A hand-pulled locking plunger sits in a steel barrel. We need the piece that closes the barrel's outer end, and it has three jobs: guide the plunger's stem, hold the spring in and stop the pull.

All depths are from the barrel's outer end face. The barrel is 25 mm outside with an 18.5 mm bore. Its last 26 mm may be opened or cut to at most 20 mm diameter. The plunger's stem is 10 mm in diameter. Behind it is a 12 mm shoulder that rests 38 mm deep and must be stopped after 15 mm of travel. The spring round the plunger is 16 mm outside and 13.6 mm inside, and presses outward with up to 25 N. The knob's underside rests 11 mm outside the end face.

A careless user may jerk the knob with 300 N. The piece must come out with a spanner to change the spring. 400 a year.

Spring changes call for a screwed plug. An M20 × 1.5 thread suits the barrel, since its core is close to the 18.5 mm bore.

The plug reaches 23 mm in, which stops the shoulder after 38 − 23 = 15 mm. The spring bears on the same end face. The 10.2 mm bore guides the 10 mm stem and leaves a narrow ring for the 12 mm shoulder. A 300 N jerk on that ring, about 30 mm², gives 10 MPa.

Outside is a hexagon, 24 mm across flats and 8 mm high. It takes a standard spanner and leaves 3 mm under the knob.

The part is turned from 24 mm hexagon bar in free-cutting steel 11SMnPb30, so the flats need no milling. It is then zinc plated. Under the head a 3 mm relief, 17.6 mm in diameter, gives the threading tool somewhere to run out and lets the head seat flat. The inner end is chamfered to start the thread.

The part in CadQuery (millimetres):

```python
"""Barrel nut."""

import math

import cadquery as cq

NUT_IN = 23
NUT_OUT = 8


def turned(profile):
    """A (radius, z) outline, revolved."""
    return cq.Workplane("XZ").polyline(profile).close().revolve(360, (0, 0, 0), (0, 1, 0))


result = (
    cq.Workplane("XY")
    .polygon(6, 2 * 12 / math.cos(math.pi / 6))
    .extrude(NUT_OUT)
    .union(turned([(0, 0), (8.8, 0), (8.8, -3), (10, -3), (10, 1 - NUT_IN), (9, -NUT_IN), (0, -NUT_IN)]))
    .faces(">Z")
    .workplane(origin=(0, 0, 0))
    .hole(2 * 5.1)
)
```
